The lower arm of a robot is a casting of A356-T6 aluminium, screwed to the output of its shoulder reducer by three groups of four M12 screws. One of these parts goes under the heads of each group.

- Screws, from the reducer's axis: three at 69 mm radius, spaced 16° apart, and one at 50 mm on the group's middle line.
- Preload: 50 kN per screw, so that friction carries the joint's 2695 N m.
- Heads Ø18; holes in the arm Ø13.5.
- Average pressure on the aluminium: at most 150 MPa.
- The M12 × 50 screws pass 28 mm of arm and need at least 15 mm of thread in the reducer.
- The arm's machined floor ends at 98 mm radius. A grease plug on the axis needs 15 mm radius free.
- 1200 a year.

A bare Ø18 head over a Ø13.5 hole has 111 mm² of seat. At 50 kN that is 450 MPa, which would crush the aluminium and lose the preload. Single washers wide enough would overlap, since the outer screws stand only 19 mm apart. So one plate serves all four.

Its outline runs 13 mm outside the screw centres, with round corners. That leaves about 1470 mm² after the holes, and 200 kN on it makes 136 MPa on average. It reaches from 37 to 82 mm radius, clear of grease plug and floor edge.

The heads still press with 450 MPa on the plate itself, so it is wear steel of 450 HB, bought hard and cut flat by laser. At 5 mm thick it spreads the load between the screws and leaves 17 mm of thread in the reducer.

The part in FreeCAD (millimetres):

```python
"""J2 cluster plate."""

import math
import FreeCAD as App
import Part
from FreeCAD import Vector

CLEAR = {3: 3.4, 4: 4.5, 5: 5.5, 6: 6.6, 8: 9, 10: 11, 12: 13.5}


def polar(radius, angle, centre=(0, 0)):
    return Vector(
        centre[0] + radius * math.cos(math.radians(angle)),
        centre[1] + radius * math.sin(math.radians(angle)),
        0,
    )


def clusters(radius, spread, inner, posts):
    group = [(radius, -spread), (radius, 0), (radius, spread), (inner, 0)]
    return [polar(r, post + a) for post in posts for r, a in group]


J2_CLUSTER = (69, 16, 50)
output_screw = 12
CLUSTER_T = 5
J2_PLATE_RIM = 13


def cluster_holes(screws):
    """One cluster, about its reducer's axis, on +X."""
    return [
        Part.makeCylinder(CLEAR[output_screw] / 2, CLUSTER_T + 2, screw - Vector(0, 0, 1))
        for screw in screws
    ]


screws = clusters(*J2_CLUSTER, posts=[0])
outline = Part.Face(Part.makePolygon(screws + screws[:1])).makeOffset2D(J2_PLATE_RIM)
plate = outline.extrude(Vector(0, 0, CLUSTER_T))
plate = plate.cut(cluster_holes(screws))

result = plate
Part.show(result)
```
